- The still centre of a solvent bottle cap: seals the bottle's mouth and carries a tube fitting and an air valve, side by side.
- Datum: the bottle's rim when closed, z = 0. The rim's land always takes in 28 to 30 across; the bore is 23 or more.
- Screw ring: presses down at z = 5.5 with 530 N. Its web is 3 thick with an opening of 27.6, its pocket 35 across, its thread crests 35.4. The core snaps in from below and must stay in.
- Elastic seal: FKM O-ring 26 × 2.5, squeezed about 20% on the bottle. Liquid must not reach it.
- Both inserts: 1/4-28 UNF, threaded about 7 deep, axes 15.6 apart. The fitting's 40° cone ends 4.1 across, 13.0 below the top face. The valve's 50° cone ends 4.1 across, 13.05 below, wedged 0.15 when its 7.2 shoulder lands on top.
- A 3.2 tube passes through.
- At least 12 mm stays free above the ring, to hold.
- Wetted by acetonitrile, methanol, isopropanol and water.

All four solvents wet this piece, so it is PTFE. PTFE does not flow in a mould, so I turn it from rod and mill the ports.

Bare PTFE on glass creeps slack, and the O-ring must stay dry. So a 0.5 lip covers the O-ring, with a rib 0.5 high at 29 across. The rim lifts the rib by its height, which squeezes the cord 20%. Rooted at the groove's 26.5 floor, the lip would strain 24%; a 1.1 slot moves its root in to 22, clear of any bore, and the strain falls to 3%.

The 34 flange passes the ring's thread. A 28.2 bead, square underneath, catches the 27.6 opening and leaves 0.8 of play.

Each port is tapped to 10 deep. A 50° seat starts at 11.4, where it is 5.5 across, and runs down to a 3.4 passage for the tube. With the top face at 22, 13.5 stands above the ring to hold.

CAD program (build123d, mm):

```python
"""Core."""

from math import radians, tan
from build123d import *

RING_H = 29
RING_TOP = 3
CORE_D, CORE_TOP, PORT_X, CHAMFER_W, CHAMFER_H = 27.2, 42.5, 7.8, 1.6, 1
BEAD_D, BEAD_H, BEAD_PLAY = 28.2, 1.3, 0.8  # the bead snaps through the ring's opening, and its square underside keeps the core in
FLANGE_D, FLANGE_T = 34, 2.5  # passes the crests of the cap thread
GROOVE_D, CORD = 26.5, 2.5  # O-ring 26 x 2.5, 80 Shore, in a groove as wide as its cord: off the bottle it doesn't load the lip
LIP_T, LIP_ROOT_D, LIP_FILLET, SLOT_W = 0.5, 22, 0.4, 1.1  # the slot frees the lip to well inside the bottle's bore
RIB_W, RIB_H = 2, 0.5  # under the O-ring; the bottle's rim seals on it and lifts it by its height, 20% of the cord
PORT_D = 6.35
TAP_DRILL = 5.5
PORT_DEPTH = 10  # to the tap's tip; the thread is full to 8.6, a turn past the tightened fitting's
SEAT_DEPTH, SEAT_ANGLE, PASSAGE_D = 11.4, 25, 3.4
RIB_D = GROOVE_D + CORD
FLANGE_TOP = LIP_T + CORD + FLANGE_T
CORE_Z = RING_H - RING_TOP - FLANGE_TOP
CORE_H = CORE_TOP - CORE_Z
BEAD_Z = FLANGE_TOP + RING_TOP + BEAD_PLAY
SEAT_END = SEAT_DEPTH + (TAP_DRILL - PASSAGE_D) / 2 / tan(radians(SEAT_ANGLE))


def turn(*points, mode=Mode.ADD):
    """Revolves an outline of (radius, z) about the z axis."""
    with BuildSketch(Plane.XZ, mode=Mode.PRIVATE) as outline:
        Polygon(*points, align=None)
    return revolve(outline.sketch, Axis.Z, mode=mode)


r, flange, groove, rib, root = CORE_D / 2, FLANGE_D / 2, GROOVE_D / 2, RIB_D / 2, LIP_ROOT_D / 2
port = turn((0, 0), (PORT_D / 2, 0), (PORT_D / 2, -PORT_DEPTH), (TAP_DRILL / 2, -PORT_DEPTH),
            (TAP_DRILL / 2, -SEAT_DEPTH), (PASSAGE_D / 2, -SEAT_END), (PASSAGE_D / 2, -CORE_H), (0, -CORE_H))
with BuildPart() as core:
    with BuildSketch(Plane.XZ) as outline:
        with BuildLine():
            Polyline((r, BEAD_Z + BEAD_H), (r, CORE_H - CHAMFER_H), (r - CHAMFER_W, CORE_H), (0, CORE_H), (0, 0), (rib - RIB_W / 2, 0))
            ThreePointArc((rib - RIB_W / 2, 0), (rib, -RIB_H), (rib + RIB_W / 2, 0))
            Polyline((rib + RIB_W / 2, 0), (flange, 0), (flange, LIP_T), (root, LIP_T), (root, LIP_T + SLOT_W), (groove, LIP_T + SLOT_W),
                     (groove, LIP_T + CORD), (flange, LIP_T + CORD), (flange, FLANGE_TOP), (r, FLANGE_TOP),
                     (r, BEAD_Z), (BEAD_D / 2, BEAD_Z))
            TangentArc((BEAD_D / 2, BEAD_Z), (r, BEAD_Z + BEAD_H), tangent=(0, 1))
        make_face()
        fillet(outline.vertices().sort_by_distance((root, LIP_T))[0], LIP_FILLET)
    revolve(axis=Axis.Z)
    with Locations((-PORT_X, 0, CORE_H), (PORT_X, 0, CORE_H)):
        add(port, mode=Mode.SUBTRACT)

result = core.part
```
